The power supply in our scanning machine has its mounting threads in its underside, but the floor below it cannot be reached once the machine stands on its bench. Find a way to mount it so that it can be unscrewed from above.

Measure from the middle of the supply's base, x across and y along.
- Supply: 115 x 215 mm, 0.76 kg. M4 threads at x ±25, y ±75; a screw may enter 4 mm at most.
- Floor: flat 8 mm aluminium plate, which can be tapped.
- Free floor: x from -60 to 74, y from -112 to 137. Cables and posts stand beyond.

The machine stays on a bench, indoors. Forty a year.

An intermediate plate solves the access: it is screwed to the supply on the bench, and then to the floor from above. The free floor is wider to the right and to the rear, so the plate stands out 12 mm on those two sides only and measures 127 x 227 mm.

Three M4 clearance holes lie in this rim, two on the long side and one at the rear. Their centres are 6 mm from the supply's case, so a 7 mm screw head clears it by 2.5 mm.

Thickness is 3 mm. The countersinks for the supply's four M4 screws are 2.3 mm deep, so the heads sit flush and the plate lies flat on the floor. An M4 x 6 then enters the supply 3 mm, inside its 4 mm limit.

It is laser-cut from 5052 sheet, and the holes are drilled and countersunk in a jig. No bend is needed.

The part in build123d (millimetres):

```python
"""Supply plate. The supply's threads are in its underside; on this plate it lifts out from above."""

from build123d import *

DOWN = (0, 0, -1)
SIDES = (-1, 1)
CLEARANCE = {3: 3.4, 4: 4.5, 5: 5.5, 6: 6.6}
SUPPLY_PLATE_T, SUPPLY_RIM = 3, 12
SUPPLY_L = 215  # length
SUPPLY_W = 115  # width
SUPPLY_HOLES = [[-75.0, -25.0], [-75.0, 25.0], [75.0, -25.0], [75.0, 25.0]]  # threaded holes in the base, along and across the supply; turned to the plate's x and y below
HIGH = (Align.CENTER, Align.CENTER, Align.MAX)


def facing(point, way, x_dir=None):
    """A place whose z points along way."""
    return Plane(origin=tuple(point), x_dir=x_dir or ((0, 1, 0) if abs(tuple(way)[0]) > 0.9 else (1, 0, 0)), z_dir=tuple(way)).location


def drilled(d, way, points, depth):
    """Holes from a face that looks along way."""
    with Locations(*[facing(p, way) for p in points]):
        Cylinder(d / 2, depth, align=HIGH, mode=Mode.SUBTRACT)


def coned(d, way, points, depth):
    """A 90 degree cone, d across at the face."""
    with Locations(*[facing(p, way) for p in points]):
        Cone(d / 2 - depth, d / 2, depth, align=HIGH, mode=Mode.SUBTRACT)


def countersunk(size, way, points, depth):
    """For ISO 10642."""
    drilled(CLEARANCE[size], way, points, depth)
    coned(2.24 * size + 0.1, way, points, (2.24 * size + 0.1 - CLEARANCE[size]) / 2)


SUPPLY_RIM_HOLES = [((SUPPLY_W + SUPPLY_RIM) / 2, s * 80) for s in SIDES] + [((SUPPLY_RIM - SUPPLY_W) / 2, (SUPPLY_L + SUPPLY_RIM) / 2)]

with BuildPart() as plate:
    with BuildSketch():
        with Locations((SUPPLY_RIM / 2, SUPPLY_RIM / 2)):
            RectangleRounded(SUPPLY_W + SUPPLY_RIM, SUPPLY_L + SUPPLY_RIM, 3)
    extrude(amount=SUPPLY_PLATE_T)
    countersunk(4, DOWN, [(-y, x, 0) for x, y in SUPPLY_HOLES], SUPPLY_PLATE_T)
    drilled(CLEARANCE[4], DOWN, [(x, y, 0) for x, y in SUPPLY_RIM_HOLES], SUPPLY_PLATE_T)

result = plate.part
```
